The front of a drone's camera ball needs a removable cover that holds two round windows, each 2 mm thick and 0.1 mm under its nominal diameter, in front of the lenses. From the ball's centre, seen along the view, the 38 mm day window sits 8 mm to one side and 20 mm up, and the 26 mm infrared window 16 mm to the other side and 25 mm down. The ball's front is a flat ring from 53 mm radius out to 60.5 mm, cut off by flats 59 mm to either side of the centre, with M3 inserts in small bosses at the corners of an 86 x 60 mm rectangle; the lenses end 3 mm behind it, and it meets rain, grit and about 10 N of air pressure at 40 m/s.

Everything here lies in one plane, so a flat disc is enough, and laser-cut 6061 keeps both windows in one stiff sheet. I make it 2 mm thick, the same as the glass. The windows are then bonded by their edges and finish flush, with no ledge to hold water, and nothing comes nearer the lenses. Openings of the nominal 38 and 26 mm would leave only 0.05 mm round each pane, which a coat of paint or the laser's scatter can use up. So I cut them to 38.4 and 26.4 mm, which leaves 0.25 mm all round for the paint and an elastic adhesive.

The disc is 116 mm across. It covers the ring by 5 mm and stays 1 mm inside the ball's flats, so it can't catch as the ball turns. A dry joint on the ring would let driven rain in behind the windows, so I have a thin bead of non-hardening sealant laid on the ring, outside the screw holes, before the disc is screwed down. The holes lie inside that bead, so each screw gets a dab of the same sealant under its head. The disc still comes off, and needs fresh sealant each time it goes back. The window openings leave 18.6 mm of metal between them. The four 3.4 mm screw holes keep nearly 4 mm to the rim.

Tumbling takes the burr off before painting, and dark grey paint keeps stray light down around the lenses.

CAD program (CadQuery, mm):

```python
"""Face plate."""

import cadquery as cq

CLEAR = {3: 3.4, 4: 4.5, 5: 5.5, 6: 6.6, 8: 9}
FACE_R = 58
FACE_T = 2
CAMERAS = {"Day camera": (-8, 20, 44, 70, 38), "Infrared camera": (16, -25, 30, 55, 26)}  # y, z, body width and length, window
FACE_SCREWS = (86, 60)  # the bead of sealant on the ball's ring runs outside them
WINDOW_PLAY = 0.4  # over a window's nominal size; as the pane is 0.1 under it, 0.25 all round for paint and adhesive

result = cq.Workplane("YZ").circle(FACE_R).extrude(FACE_T)
for y, z, _, _, window in CAMERAS.values():
    result = result.cut(cq.Workplane("YZ").center(y, z).circle((window + WINDOW_PLAY) / 2).extrude(FACE_T))

screws = cq.Workplane("YZ").rect(*FACE_SCREWS, forConstruction=True).vertices().circle(CLEAR[3] / 2).extrude(FACE_T)
result = result.cut(screws)
```
